A robot's tilting wrist hangs between a reducer on one side and a ball bearing on the other. This part is the journal on the bearing side. A drive shaft for the tool's roll also passes through it on the same axis.

All from the wrist's mounting face, outward positive:

- wrist: pilot bore 25 mm, 4.5 mm deep; six M3 threads on a 31 mm circle;
- support bearing: 40 x 52 x 7, starting at 5 mm;
- the forearm's hole round it: 49.5 mm, between 2 and 5 mm;
- drive shaft: 8 mm, up to 800 rpm, on two 8 x 22 x 7 ball bearings;
- a shim and shaft collar begin at −3 mm, and a belt pulley turns at 13.5 mm.

The static load is about 130 N across the axis. The support bearing must go on before the part is fitted. 800 a year.

There are only 16.5 mm between collar and pulley for two 7 mm bearings, so they sit at −3 to 4 mm and 6 to 13 mm, with a 2 mm shoulder of 19 mm bore between their outer rings. The inner one lies partly inside the wrist's pilot.

Outside, a 4 mm spigot enters the pilot bore, a 44 mm flange passes through the forearm's hole and stops the support bearing at 5 mm, and a 40 mm journal carries it. The part ends at 13 mm, half a millimetre short of the pulley.

Six M3 screws must pass between the 22 mm bore and the 40 mm journal. Their 6.5 mm counterbores leave 1.25 mm of wall on each side. That is why it is steel, C45, and not aluminium. The heads sink in fully, so they can be driven with the support bearing already pressed on.

It is turned, and the screw holes are drilled on the mill.

CAD program (FreeCAD, mm):

```python
"""J5 trunnion."""

import math
import FreeCAD as App
import Part
from FreeCAD import Vector

PLAY = 0.04  # taken off a spigot
NIP = 0.01  # interference of a bearing ring in its seat or on its journal
CLEARANCE = {3: 3.4, 4: 4.5, 5: 5.5, 6: 6.6, 8: 9, 10: 11, 12: 13.5}
CAP_HEAD = {3: (5.5, 2.5), 4: (7, 3), 5: (8.5, 4), 6: (10, 5), 8: (13, 6), 10: (16, 8), 12: (18, 10)}  # ISO 4762: diameter, key


def polar(radius, angle, x=0, y=0):
    return x + radius * math.cos(math.radians(angle)), y + radius * math.sin(math.radians(angle))


def broken(steps, edge):
    """A turned outline of (diameter, z), anticlockwise, with a chamfer on each square outside corner."""
    points, out = [Vector(d / 2, z, 0) for d, z in steps], []
    for a, p, b in zip(points[-1:] + points, points, points[1:] + points[:1]):
        come, go = p - a, b - p
        size = min(edge, 0.4 * come.Length, 0.4 * go.Length)
        come.normalize()
        go.normalize()
        out += [p - come * size, p + go * size] if come.cross(go).z > 0.99 else [p]
    return [(round(2 * p.x, 3), round(p.y, 3)) for p in out]


def section(steps):
    """The half section of a round piece, from (diameter, z), to revolve about Z."""
    points = [Vector(d / 2, 0, z) for d, z in steps]
    return Part.Face(Part.makePolygon(points + points[:1]))


J5_BEARING, J5_BEARING_Y = (40, 52, 7), -64
GEAR_LUG_Y = (-59, -23)
INPUT_BEARING = (8, 22, 7)
TRUNNION_PILOT, TRUNNION_END = 25, -72
SCREW, GRIP = 3, 9
TRUNNION_SCREWS = [polar(31 / 2, 30 + k * 60) for k in range(6)]

TRUNNION_LENGTH, INPUT_BEARING_Z = GEAR_LUG_Y[0] - TRUNNION_END, (-3, 6)
TRUNNION_BLANK = broken([(INPUT_BEARING[1] - NIP, -4), (TRUNNION_PILOT - PLAY, -4), (TRUNNION_PILOT - PLAY, 0), (44, 0), (44, GEAR_LUG_Y[0] - J5_BEARING_Y), (J5_BEARING[0] + NIP, GEAR_LUG_Y[0] - J5_BEARING_Y),
                         (J5_BEARING[0] + NIP, TRUNNION_LENGTH), (INPUT_BEARING[1] - NIP, TRUNNION_LENGTH), (INPUT_BEARING[1] - NIP, INPUT_BEARING_Z[1]), (19, INPUT_BEARING_Z[1]),
                         (19, INPUT_BEARING_Z[0] + INPUT_BEARING[2]), (INPUT_BEARING[1] - NIP, INPUT_BEARING_Z[0] + INPUT_BEARING[2])], 0.3)

piece = section(TRUNNION_BLANK).revolve(Vector(0, 0, 0), Vector(0, 0, 1), 360)

# screw seats
for x, y in TRUNNION_SCREWS:
    piece = piece.cut(Part.makeCylinder((CAP_HEAD[SCREW][0] + 1) / 2, 5, Vector(x, y, GRIP)))
    piece = piece.cut(Part.makeCylinder(CLEARANCE[SCREW] / 2, GRIP + 0.5, Vector(x, y, -0.5)))

result = piece
Part.show(result)
```
